A drone's hull has a round service opening in its floor, and the floor is too thin to hold the cover's screws. Design the piece inside the hull that takes them.

Measure from the opening's centre, with z = 0 on the floor's inner face and z upward into the hull. The floor is 2 mm ASA and the opening is 204 mm across. Outside lies a 224 mm cover, held by twelve 2.9 mm thread-forming screws on a 214 mm circle, whose tips reach z = 5.5. A soft ring, 191 to 203 mm across and 3 mm thick, lies in the opening and needs a face to press against.

A circuit board with plugs out to a radius of 93.3 mm must stay reachable. Rubber grommets begin at a radius of 117 mm, and leads run as low as 11.5 mm above the floor. Wash pulls on the cover with about 12 N. Expect damp. Quantity: 200 a year.

A plain ring does all of this. It is milled from 8 mm ASA sheet and drilled in the same clamping. A laser would melt and char so thick a sheet, and the fumes contain hydrogen cyanide. ASA matches the floor, so one adhesive suits both faces.

The outside is 224 mm, which leaves a 10 mm wide bond on the floor and stays 5 mm inside the grommets. The bore is 190 mm. That passes the plugs with under 2 mm to spare at the radius, and leaves a 7 mm ledge showing in the opening, where the soft ring seals.

The twelve pilot holes are 2.3 mm for the 2.9 mm screws. They are blind, 6.3 mm deep, and 1.7 mm of plastic closes them, so that no water creeps up a thread into the hull. With 0.2 mm of glue under the ring the screws reach 5.3 mm into it, and behind their 2.3 mm points full thread holds over 3 mm. Each screw bears 1 N of wash and some 11 N from the soft ring, which is squeezed from 3 to 2.2 mm and, as soft sponge, pushes back with about 0.035 N/mm² over 3,700 mm². That puts under 0.5 N/mm² of shear on the plastic's thread, so 3 mm is ample. The top stays some 3 mm below the lowest leads.

CAD program (build123d, mm):

```python
"""Hatch frame. Its underside is z = 0 here; the glue holds that 0.2 mm above the floor's inner face."""

import math
from build123d import *

PILOT = 2.3  # for a 2.9 screw that forms its own thread
HATCH_D = 224
HATCH_PCD = 214
HATCH_SCREW_COUNT = 12
FRAME_BORE = 190
FRAME_T = 8
FRAME_PILOT = 6.3
BASED = (Align.CENTER, Align.CENTER, Align.MIN)


def polar(r, angle, across=0):
    """The point r along a direction and so far to its left."""
    c, s = math.cos(math.radians(angle)), math.sin(math.radians(angle))
    return r * c - across * s, r * s + across * c


HATCH_SCREWS = [polar(HATCH_PCD / 2, 360 * k / HATCH_SCREW_COUNT) for k in range(HATCH_SCREW_COUNT)]


def ring(outer, inner, thickness):
    with BuildPart() as cut:
        with BuildSketch():
            Circle(outer / 2)
            Circle(inner / 2, mode=Mode.SUBTRACT)
        extrude(amount=thickness)
    return cut.part


with BuildPart() as frame:
    add(ring(HATCH_D, FRAME_BORE, FRAME_T))
    with Locations(*HATCH_SCREWS):
        Cylinder(PILOT / 2, FRAME_PILOT, align=BASED, mode=Mode.SUBTRACT)

result = frame.part
```
